- Seals the seam between a robot joint's housing and its rear cap against dust and splashes, IP54, at 0 to 50 °C.
- The housing's rim is 152 mm outside and 143 mm inside, cut off on a plane that leans 14° from square to the axis.
- The cap's rim is parallel to it, 7 mm away measured along the axis. It is about 152 mm outside with a 2.5 mm wall.
- Four screws pull the cap onto metal pillars, which fix that 7 mm.
- The cap comes off for service and must go back without glue.
- The band shows from outside and should lie flush.
- Two in each robot, 1600 a year.

The pillars fix the gap, so the band itself has to supply the squeeze. It is moulded 7.9 mm high for the 7 mm gap, which gives 11%. The extra 0.9 mm starts 0.3 mm inside the outer edge, which keeps the squeeze off that edge but gives the rubber no room: the edge is itself 7 mm high and fills the gap. Rubber hardly shrinks, so what is pressed down, up to 0.9 x 2.3 = 2.1 mm², comes out at the sides; over 7 mm of height that is up to 0.3 mm. Moulded to the housing's full 152 mm, the band could stand that far proud of the seam. So its outside is 0.3 mm smaller in radius, 151.4 mm across, and once squeezed it ends flush with the housing's rim or just under.

On a slanted seam a plain ring would slide downhill as the screws tighten. Two lips stop that. One, 1 mm thick, reaches 2 mm into the housing's bore. The other, 2.6 mm thick, stands 2 mm above the sealing face, just inside the cap.

Silicone keeps its spring over the temperature range and after repeated opening. Compression moulding suits a closed ring whose section tilts differently all the way round; cut strip would need a joint, and a joint can leak.

The model, in CadQuery:

```python
"""Shoulder cap band. The light gasket in the slanted seam; one lip stands inside the cap, the other inside the housing.

z runs along the joint's axis toward the cap, from the joint's output face; the middle of the seam is at z = 152."""

from math import radians, tan
import cadquery as cq

WALL = 4.5
CAP_WALL = 2.5
BAND_SQUEEZE, BAND_LIP, BAND_SKIRT = 0.9, 2, 1  # the cap squeezes its band by 11%
BAND_INSET = 0.3  # a side; the squeezed rubber bulges this far at most

SHOULDER_R, LENGTH, SPLIT, SLANT, BAND = 76, 191, 152, 14, 7
ROOM = SHOULDER_R - WALL


def seam_slab(low, high):
    """A slab along the slanted seam between housing and cap; low and high are measured along the axis."""
    reach = SHOULDER_R + 10
    rise = reach * tan(radians(SLANT))
    return (
        cq.Workplane("XZ")
        .polyline([
            (-reach, SPLIT + low - rise),
            (reach, SPLIT + low + rise),
            (reach, SPLIT + high + rise),
            (-reach, SPLIT + high - rise),
        ])
        .close()
        .extrude(reach, both=True)
    )


band = cq.Workplane("XY")
for r, low, rise in (
    (SHOULDER_R - BAND_INSET, 0, 0),
    (SHOULDER_R - 0.6, 0, BAND_SQUEEZE),
    (SHOULDER_R - CAP_WALL - 0.4, 0, BAND_SQUEEZE + BAND_LIP),
    (ROOM, BAND_LIP, 0),
):
    hoop = cq.Workplane("XY").circle(r).circle(ROOM - BAND_SKIRT).extrude(LENGTH)
    hoop = hoop.intersect(seam_slab(-BAND / 2 - low, BAND / 2 + rise))
    band = band.union(hoop) if band.solids().size() else hoop

result = band
```
